- Draws spent stain out of a small cup standing on a glass slide.
- Datum: the glass surface, with the tip at its lowest.
- The lower end stops 0.6 mm above the glass and must never touch it.
- A holder grips the tip between 67.5 and 78.5 mm up, and is drilled to suit it.
- A soft hose, 2 mm outside, pushes into the upper end 85 mm up.
- Four other tubes, 1.6 mm across, stand around it on a 3.1 mm radius.
- It may be knocked sideways with about 1 N, and must spring back.
- Alcohol, stains and bleach pass through it.
- 600 a year, four for each machine.

Drawn tube already has the right form, so the part is a straight cut of stainless 316, deburred and passivated. That grade is chosen for the bleach and stains.

The bore comes first. At 1.9 mm it grips the 2 mm hose with 0.1 mm of squeeze and needs no separate fitting. A 0.3 mm wall brings the outside to 2.5 mm, which leaves 1.05 mm to each of the surrounding tubes.

The length is 85 − 0.6 = 84.4 mm. About 67 mm hangs free below the holder. A 1 N knock at the end then makes 67 N mm on a section modulus of 1.02 mm³, or 65 MPa, so the tube springs back. It moves about 0.4 mm meanwhile. Both ends are cut square, and the height is set at the holder.

CAD program (CadQuery, mm):

```python
"""Vacuum tip, upright: z = 0 is its lower end, 0.6 above the glass when the tip is at its lowest."""

import cadquery as cq

SLIDE = (25, 75, 1)  # ISO 8037 microscope slide
DECK_Z = 90
PLATFORM_T = 6
RACK_BASE_T = 6
RACK_Z = DECK_Z + PLATFORM_T
GLASS_Z = RACK_Z + RACK_BASE_T + SLIDE[2]
LIFT_TRAVEL = 192
VACUUM_D = 2.5
VACUUM_END = GLASS_Z + 0.6 + LIFT_TRAVEL
TIP_TOP = 380

VACUUM_WALL = 0.3
d = VACUUM_D
wall = VACUUM_WALL
length = TIP_TOP - VACUUM_END

tube = cq.Workplane("XY").circle(d / 2).circle(d / 2 - wall).extrude(length)

result = tube
```
